A rubber track is tightened by pushing its front wheel's axle along a slot in the hull's side. This part is the fixed point that the push screw works from. The datum is the hull's outer face, midway between two bolt holes.

- Hull: 7 mm thick, with 6.6 mm holes 20 mm above and below the datum.
- Push screw: M8, parallel to the hull, level with the datum and 12 mm out from the face. It is turned by spanner and locked by a nut.
- Force along the screw: 900 N, from both runs of the belt at peak drive torque.
- Room: the axle's foot comes within 13 mm of the datum with a spanner flat facing it, or 10 mm without, and the wheel's rim begins 39 mm out.
- Mud and water.
- Number needed: 10 a year.

The screw pushes 12 mm away from the wall, so the lug tries to tip as well as slide. The tipping moment is 900 × 0.012 = 10.8 N m. A base 20 mm long puts its edge 10 mm from the bolts, which then take about 540 N each. To stop sliding at a friction of 0.15 they must clamp with 3 kN each, which M6 bolts do easily.

The lug is a 20 × 56 × 20 mm block, milled from 6061. Two 6.6 mm holes run right through it, so the bolts clamp its full height to the wall. The M8 thread crosses between them and uses all 20 mm, 2.5 times its diameter, which suits a thread in aluminium that is turned again and again. Half the length is 10 mm, so the axle's foot clears it by 3 mm with a flat facing it, and just touches it otherwise.

The part in CadQuery (millimetres):

```python
"""Tension lug."""

import cadquery as cq

LUG_SPAN = 40
LUG_SIZE = (20, 56, 20)
PUSH_H = 12
CLEAR = {2: 2.4, 3: 3.4, 4: 4.5, 5: 5.5, 6: 6.6, 8: 9, 12: 12.5}

long, wide, high = LUG_SIZE
lug = (
    cq.Workplane("XY")
    .box(long, wide, high, centered=(True, True, False))
    .edges("|Z")
    .fillet(3)
    .faces(">Z")
    .workplane(origin=(0, 0, high))
    .pushPoints([(0, -LUG_SPAN / 2), (0, LUG_SPAN / 2)])
    .hole(CLEAR[6])
)
push_bore = (
    cq.Workplane("YZ", origin=(0, 0, PUSH_H))
    .circle(8 / 2)
    .extrude(long, both=True)
)

result = lug.cut(push_bore)
```
